Each rubber track of an underwater crawler runs round two wheels between two flat plates. The space inside the loop should give lift, with a float bonded to each plate.

Datum: the front wheel's axis with the belt tight, y toward the rear wheel.
- Plates: inner faces 45.5 mm apart.
- Wheels: 75 mm across, at y = 0 and 375. The front one slides back to y = 8 for belt changes.
- Rollers: 23 mm across, at y = 76, 176 and 276, each 26 mm above and below the axis.
- Belt: inside face 37.5 mm from the axis line; horns on it reach in to 33.3 mm.
- M6 bolts come through one plate by up to 1 mm, at y = 143, 201, 249 and 301, 7 mm below the axis.
- Depth 30 m, wet throughout.
- 400 a year, four in each robot.

Everything round this float is flat and parallel, so a profile cut from foam sheet does it. Two sheets of 22 mm fill the 45.5 mm between the plates and leave 1.5 mm between them. The foam is closed-cell polyurethane, sealed with epoxy paint after cutting.

The slab is 63 mm high, which keeps 1.8 mm from the belt's horns. Its ends are hollowed to a 40 mm radius round the wheels. At the front I centre that hollow on the wheel's slid-back place, so 2.5 mm remains even while a belt is changed. Six scallops of 14 mm radius clear the rollers by the same 2.5 mm.

Four 8 mm holes take the bolts' tips, so the slab lies flat on its plate. Only one plate has bolts, but with the holes in every slab one piece serves all four places.

The part in CadQuery (millimetres):

```python
"""Track float. Two fill each track between its wheels, one on each plate.

Drawn flat: x runs toward the rear wheel (names in _Y) and y upward (names in _Z).
The front wheel's axis, with the belt tight, is at x = -49, y = 45.
"""

import cadquery as cq

SIDES = (1, -1)  # above and below the wheels' axis
TRACK_BOLTS_Y, TRACK_BOLTS_Z = (94, 152, 200, 252), 38
WHEEL_Z = 45
IDLER_Y = -49
LINK = 25
RUN_LINKS = 15
WHEELBASE = LINK * RUN_LINKS
SPROCKET_Y = IDLER_Y + WHEELBASE
WHEEL_R = 37.5
ROLLERS_Y = (27, 127, 227)
ROLLER_OFF = 26
ROLLER_D = 2 * (WHEEL_R - ROLLER_OFF)
TENSION = 8
TRACK_FLOAT_T, TRACK_FLOAT_HALF, TRACK_FLOAT_PLAY = 22, 31.5, 2.5

ROLLERS = [(y, WHEEL_Z + e * ROLLER_OFF) for y in ROLLERS_Y for e in SIDES]
TRACK_FLOAT_HOLES = [(y, TRACK_BOLTS_Z) for y in TRACK_BOLTS_Y]

slab = (
    cq.Workplane("XY")
    .moveTo(IDLER_Y + WHEELBASE / 2, WHEEL_Z)
    .rect(WHEELBASE - 2 * WHEEL_R + 6, 2 * TRACK_FLOAT_HALF)
    .extrude(TRACK_FLOAT_T)
    .pushPoints([(IDLER_Y + TENSION, WHEEL_Z), (SPROCKET_Y, WHEEL_Z)])
    .circle(WHEEL_R + TRACK_FLOAT_PLAY)
    .cutThruAll()
    .pushPoints(ROLLERS)
    .circle(ROLLER_D / 2 + TRACK_FLOAT_PLAY)
    .cutThruAll()
    .pushPoints(TRACK_FLOAT_HOLES)
    .circle(8 / 2)
    .cutThruAll()
)

result = slab
```
